On a spraying drone one piece carries two battery packs and also hangs the tank, 15 kg together and twice that in a hard climb. The datum is the centre of the tank's roof, at the level of its four raised M6 insert heads (x across, y forward). The inserts are at (±104, ±98), and their heads stand 4 mm above the roof. Clamps on the legs offer flat faces at y = ±110, turned toward the middle, with M4 threads at x = ±118, 12.7 mm up. The packs, 86 x 250 x 52 mm and 2 kg each, lie along y on 2 mm pads at x = ±45.5, centred at y = 19.5. 2 mm rubber pads guard their ends, and a 20 mm strap rings each pack at y = 0. 100 a year.

Doubled, 15 kg is 294 N, or on average 74 N at each leg clamp. I bend four 36 mm wide tabs up against the clamp faces, so the tabs carry this load in their own plane, where 2 mm is ample. The floor between them is 258 x 208 mm, and it has to bend. Even if all 74 N came through the insert's screw, 11 mm inside the tab, the 36 x 2 mm root would see 34 MPa. The packs, 39 N each when doubled and 72.5 mm inside the clamp screws, bend the floor with 2.8 Nm. The tank, 108 N a side and 14 mm inside the same screws, adds 1.5 Nm: together 55 MPa in the 118 mm of width that the slots leave. 5052-H32 yields at about 190 MPa, so 2 mm does here too.

Laser cutting and a brake suit 100 a year. 5052-H32 takes the 2 mm inside bends without cracking, which 6061-T6 might not.

Straps alone would let the packs slide in a hard stop, so each pack gets a 15 mm high lip at both ends. The lips stand 255 mm apart: the 250 mm pack, two 2 mm pads and 0.5 mm of play at each end. The front lips run out past the floor, to y = 149.

Three slots at y = 0 pass the straps, which run under the floor in the 4 mm that the insert heads leave. Rows of 62 x 9 mm slots lighten the floor. The tray is tumbled, so that no edge cuts a strap, then anodised.

The part in CadQuery (millimetres):

```python
"""Battery tray."""

import math
import cadquery as cq

M4_CLEAR = 4.5
M6_CLEAR = 6.6
SKID_X = 245
FOAM_D = 34
SKID_Z = FOAM_D / 2
LEG_Y = 122
SPLAY = 17.5
CLIP_D = 24
CLIP_SCREW_AT = 17.5
TANK_TOP = 345
INSERT_AT = (104, 98)
INSERT_HEAD_T = 4
TRAY_T, TRAY_HALF_W, TRAY_TAB_W, TRAY_BEND_R, TRAY_CLIP_Z, TRAY_TAB_OVER = 2, 129, 36, 2, 367, 7
TRAY_Z, TRAY_TAB_Y = TANK_TOP + INSERT_HEAD_T, LEG_Y - CLIP_D / 2
TRAY_HALF_L = TRAY_TAB_Y - TRAY_T - TRAY_BEND_R - 2
TRAY_SLOT_L, TRAY_SLOT_W, TRAY_SLOT_PITCH = 62, 9, 17
TRAY_LIP_W, TRAY_LIP_H, TRAY_LIP_PLAY = 30, 15, 0.5  # turned up at both ends of each pack
LIP_PAD_T = 2
BATTERY_L = 250
BATTERY_X = 45.5
STRAP_W = 20
STRAP_T = 2
BATTERY_Y = BATTERY_L / 2 + TRAY_LIP_PLAY + LIP_PAD_T + TRAY_T - TRAY_TAB_Y
TRAY_NOSE_Y = 2 * BATTERY_Y + TRAY_TAB_Y
SIDES = (-1, 1)
CORNERS = [(sx, sy) for sx in SIDES for sy in SIDES]


def polar(radius, angle):
    return radius * math.cos(math.radians(angle)), radius * math.sin(math.radians(angle))


def leg_x(z):
    """How far the legs stand from the middle at a height."""
    return SKID_X - (z - SKID_Z) * math.tan(math.radians(SPLAY))


def clip_screw(z):
    """Half-width and height of the screw of a tube clamp that sits on a leg at height z."""
    inward, down = polar(CLIP_SCREW_AT, SPLAY)
    return leg_x(z) - inward, z - down


INSERTS = [(sx * INSERT_AT[0], sy * INSERT_AT[1]) for sx, sy in CORNERS]
TRAY_SCREW_X, TRAY_SCREW_Z = clip_screw(TRAY_CLIP_Z)
TRAY_TAB_H = TRAY_SCREW_Z - TRAY_Z + TRAY_TAB_OVER


def tray_floor():
    slots = [
        (sx * BATTERY_X, sy * (TRAY_HALF_L + STRAP_W / 2) / 2 + i * TRAY_SLOT_PITCH)
        for sx, sy in CORNERS
        for i in range(-2, 3)
    ]
    strap_x = 2 * BATTERY_X - STRAP_T
    straps = (
        cq.Workplane("XY")
        .pushPoints([(-strap_x, 0), (0, 0), (strap_x, 0)])
        .rect(6, STRAP_W + 2)
        .extrude(TRAY_T)
        .edges("|Z")
        .fillet(1)
    )
    return (
        cq.Workplane("XY")
        .rect(2 * TRAY_HALF_W, 2 * TRAY_HALF_L)
        .pushPoints(slots)
        .slot2D(TRAY_SLOT_L, TRAY_SLOT_W)
        .pushPoints(INSERTS)
        .circle(M6_CLEAR / 2)
        .extrude(TRAY_T)
        .cut(straps)  # for the straps
    )


def tray_flange(middle, width, reach, height):
    """A strip that runs out of the floor toward +y and is bent up, with its outer face at y = reach."""
    bend = TRAY_BEND_R + TRAY_T
    return (
        cq.Workplane("YZ", origin=(middle - width / 2, 0, 0))
        .moveTo(TRAY_HALF_L, 0)
        .lineTo(reach - bend, 0)
        .tangentArcPoint((reach, bend), relative=False)
        .lineTo(reach, height)
        .lineTo(reach - TRAY_T, height)
        .lineTo(reach - TRAY_T, bend)
        .tangentArcPoint((reach - bend, TRAY_T), relative=False)
        .lineTo(TRAY_HALF_L, TRAY_T)
        .close()
        .extrude(width)
        .edges("|Y")
        .edges(">Z")
        .fillet(TRAY_TAB_OVER)
    )


screw_hole = (
    cq.Workplane("XZ", origin=(TRAY_SCREW_X, TRAY_TAB_Y, TRAY_SCREW_Z - TRAY_Z))
    .circle(M4_CLEAR / 2)
    .extrude(2 * TRAY_T, both=True)
)
tabs = (
    tray_flange(TRAY_HALF_W - TRAY_TAB_W / 2, TRAY_TAB_W, TRAY_TAB_Y, TRAY_TAB_H)
    .cut(screw_hole)
    .mirror("XZ", union=True)
)
nose_lip = tray_flange(BATTERY_X, TRAY_LIP_W, TRAY_NOSE_Y, TRAY_LIP_H)
tail_lip = tray_flange(-BATTERY_X, TRAY_LIP_W, TRAY_TAB_Y, TRAY_LIP_H).rotate((0, 0, 0), (0, 0, 1), 180)

result = (
    tabs.union(nose_lip)
    .union(tail_lip)
    .mirror("YZ", union=True)
    .union(tray_floor())
)
```
